Design the piece that joins a robot hand to the top of its tubular stand. It must let the hand come off and go back on in the same position.

Datum: the hand's flat underside, z = 0, with z upward.
- The hand has a 25 mm H7 recess, 3 mm deep, and a 22 mm cable hole. Four M4 threads, 7.1 mm deep, lie on a 40 mm circle at 45°, 135°, 225° and 315°. A 3.03 mm dowel hole, 5 mm deep, lies on the same circle at 22.5°.
- The tube's bore is 55.6 mm for the top 10 mm; its rim is at z = 0. Countersunk holes for M3 x 8 screws pass through it at z = -5, at 0°, 90° and 180°.
- A fitter connects the cable by hand from below, through the middle.

A push of 10 N at the fingertips, 247 mm up, is the worst load. Indoors; 200 a year.

The part is a disc with a spigot, so it is turned from 6061-T6 in two chuckings and drilled in a jig. The dowel hole is drilled under size and reamed, since a drill alone cuts too wide for a press fit.

The spigot measures 24.97 mm and centres the hand. A 3 mm dowel, pressed into a 2.98 mm hole, fixes its angle, so it always returns the same way. Four 4.5 mm holes take M4 x 16 screws from below; through 10 mm of metal they reach 6 mm into the hand. The push gives 2.5 N m, or about 44 N on each of the two screws on the loaded side, 28 mm from the other pair.

The body is 55.54 mm in diameter and 10 mm high, which fills the tube's seat with 0.06 mm of play. Three radial M3 threads, 7 mm deep, take the tube's screws.

A 22 mm hole passes the cable. From below it is widened to 32 mm over 7 mm, so that fingers reach the connector. The M4 heads begin at a radius of 16.5 mm and still seat fully.

CAD program (FreeCAD, mm):

```python
"""Post cap."""

import math
import FreeCAD as App
import Part
from FreeCAD import Vector

RUNNING = 0.03
PRESS = 0.02
NUT_D = 6
FINE = 0.5
PIP_NUT_D = 7
CABLE_HOLE = 22
PILOT_D = 25
PILOT_H = 2.5
WRIST_PCD = 40
WRIST_DOWEL = 3
POST_SEAT = 55.6
PLUG_H = 10
POST_SCREW_ANGLES = (0, 90, 180)
CAP_RECESS = (32, 7)  # room for fingers at the plug
DOWEL_HOLE = WRIST_DOWEL - PRESS


def polar(radius, degrees, z=0):
    a = math.radians(degrees)
    return Vector(radius * math.cos(a), radius * math.sin(a), z)


def turned(*profile):
    """A round body about z from its half section (diameter, z)."""
    points = [Vector(d / 2, 0, z) for d, z in profile]
    face = Part.Face(Part.makePolygon(points + points[:1]))
    return face.revolve(Vector(0, 0, 0), Vector(0, 0, 1), 360)


def drill(spots, way, d, depth):
    """Holes from spots along way."""
    return [Part.makeCylinder(d / 2, depth, spot, way) for spot in spots]


PITCH = {1.6: 0.35, 2: 0.4, 2.5: 0.45, 3: 0.5, 4: 0.7, NUT_D: FINE, PIP_NUT_D: FINE}


def tap(spots, way, d, depth):
    """Blind threads, drilled three pitches deeper."""
    core, floor = d - PITCH[d], depth + 3 * PITCH[d]
    # the tool starts 1 mm outside the spot, clear of the round face
    tool = turned((0, -1), (d, -1), (d, depth), (core, depth), (core, floor), (0, floor + 0.18 * core))
    turn = App.Rotation(Vector(0, 0, 1), way)
    return [tool.transformed(App.Placement(spot, turn).toMatrix()) for spot in spots]


def ring_of(d, z, angles=(45, 135, 225, 315)):
    return [polar(d / 2, a, z) for a in angles]


DOWEL_SPOT = polar(WRIST_PCD / 2, 22.5)
PLUG_D = POST_SEAT - 0.06


def radial(d, z, angle):
    """A spot on a diameter, and the way inward from it."""
    return polar(d / 2, angle, z), polar(-1, angle)


def make_post_cap():
    top = [(PLUG_D, 0), (PILOT_D - RUNNING, 0), (PILOT_D - RUNNING, PILOT_H - 0.5), (PILOT_D - RUNNING - 1, PILOT_H), (CABLE_HOLE, PILOT_H)]
    recess, floor = CAP_RECESS[0], CAP_RECESS[1] - PLUG_H
    cap = turned((CABLE_HOLE, floor), (recess, floor), (recess, -PLUG_H), (PLUG_D - 1, -PLUG_H), (PLUG_D, 0.5 - PLUG_H), *top)
    holes = drill(ring_of(WRIST_PCD, 0), Vector(0, 0, -1), 4.5, PLUG_H)
    holes += drill([DOWEL_SPOT], Vector(0, 0, -1), DOWEL_HOLE, PLUG_H)
    for angle in POST_SCREW_ANGLES:
        spot, inward = radial(PLUG_D, -PLUG_H / 2, angle)
        holes += tap([spot], inward, 3, 7)
    return cap.cut(holes)


result = make_post_cap()
Part.show(result)
```
